Two hydraulic cylinders raise the upper frame of a dredging robot. Each pushes on a pin held between two lugs under a cross tube. This is the lug, 160 a year. The datum is the pin's axis.

- Pin: 20 mm. Its head is kept by one M6 screw, 17 mm aft of the axis.
- Cross tube: 304, 60 mm wide fore and aft, 4 mm wall, 8 mm corner radii; its underside is 32 mm above the axis and centred over it.
- The cylinder's eye is 25 mm wide and 40 mm across; the lugs stand 28 mm apart.
- Each cylinder pushes with 20 kN, shared by two lugs, forward and 24 to 30 degrees upward.
- Wet, foul surroundings.
- The two pairs of lugs must end up with their bores in line.

The push runs mostly across the tube, so the lug is a short cantilever, not a hanger. I cut it from 10 mm plate in 304, the tube's own steel, by laser.

The welded edge is 40 mm long and stays on the 44 mm flat between the tube's corner radii. With 9.1 kN acting 32 mm below it, that edge bends at 9,100 × 32 / (10 × 40² / 6) = 109 MPa. The upward part adds about 10. Against roughly 205 MPa at yield the lug holds. The tube's 4 mm wall takes the same moment and is the weaker link, so the joint is to be tested at full push.

The pin bears on 20 × 10 mm at 50 MPa. There are 13 mm of metal ahead of its reamed hole. The aft side is 4 mm deeper, to carry the M6 thread for the pin's screw.

The bores are reamed in line after all four lugs are welded on, because welding moves them. A bore cut at the finished 20 mm would leave the reamer nothing to cut, so the laser cuts it at 19 mm, which leaves 0.5 mm all round.

CAD program (build123d, mm):

```python
"""Rod lug. The pin's axis is the origin; x points up to the cross tube, y forward."""

import math
from build123d import *

CYLINDER_EYE = (310, 232)
CYLINDER_PIN = 20
BORE_CUT = CYLINDER_PIN - 1  # reamed to the pin's size in line, after all four lugs are welded on
LUG_T = 10
LUG_R = 23
PIN_SCREW_AT = 17
FRAME_TUBE = (60, 40, 4)
DECK_Z = 310
DECK_T = 6


def rounded(points, radius=0):
    """Edges along a line of points, with an arc at each inner corner; a corner given as (point, r) has a radius of its own."""
    spots = [(p if isinstance(p[0], Vector) else (Vector(p), radius)) if isinstance(p, tuple) else (p, radius) for p in points]
    edges, last = [], spots[0][0]
    for (a, _), (b, r), (c, _) in zip(spots, spots[1:], spots[2:]):
        u, v = (a - b).normalized(), (c - b).normalized()
        half = math.radians(u.get_angle(v)) / 2
        start, end = b + u * (r / math.tan(half)), b + v * (r / math.tan(half))
        if (start - last).length > 1e-6:
            edges.append(Edge.make_line(last, start))
        if r:
            edges.append(Edge.make_three_point_arc(start, b + (u + v).normalized() * (r / math.sin(half) - r), end))
        last = end
    return edges + ([Edge.make_line(last, spots[-1][0])] if (spots[-1][0] - last).length > 1e-6 else [])


def outline(*corners):
    """A face through corners (x, y) or (x, y, radius); the first is sharp."""
    spots = [(Vector(c[0], c[1]), c[2] if len(c) > 2 else 0) for c in corners]
    face = Face(Wire(rounded(spots + spots[:1])))
    return face if face.normal_at().Z > 0 else -face


def holes(d, *points):
    with Locations(*points):
        Circle(d / 2, mode=Mode.SUBTRACT)


reach = DECK_Z - DECK_T - FRAME_TUBE[1] - CYLINDER_EYE[1]

with BuildPart() as lug:
    with BuildSketch():
        add(outline((reach, -20), (reach, 20), (reach - 10, LUG_R), (-LUG_R, LUG_R, LUG_R - 1), (-LUG_R, -LUG_R - 4, LUG_R - 5), (reach - 10, -LUG_R - 4)))
        holes(BORE_CUT, (0, 0))
        holes(6, (0, -PIN_SCREW_AT))
    extrude(amount=LUG_T)

result = lug.part
```
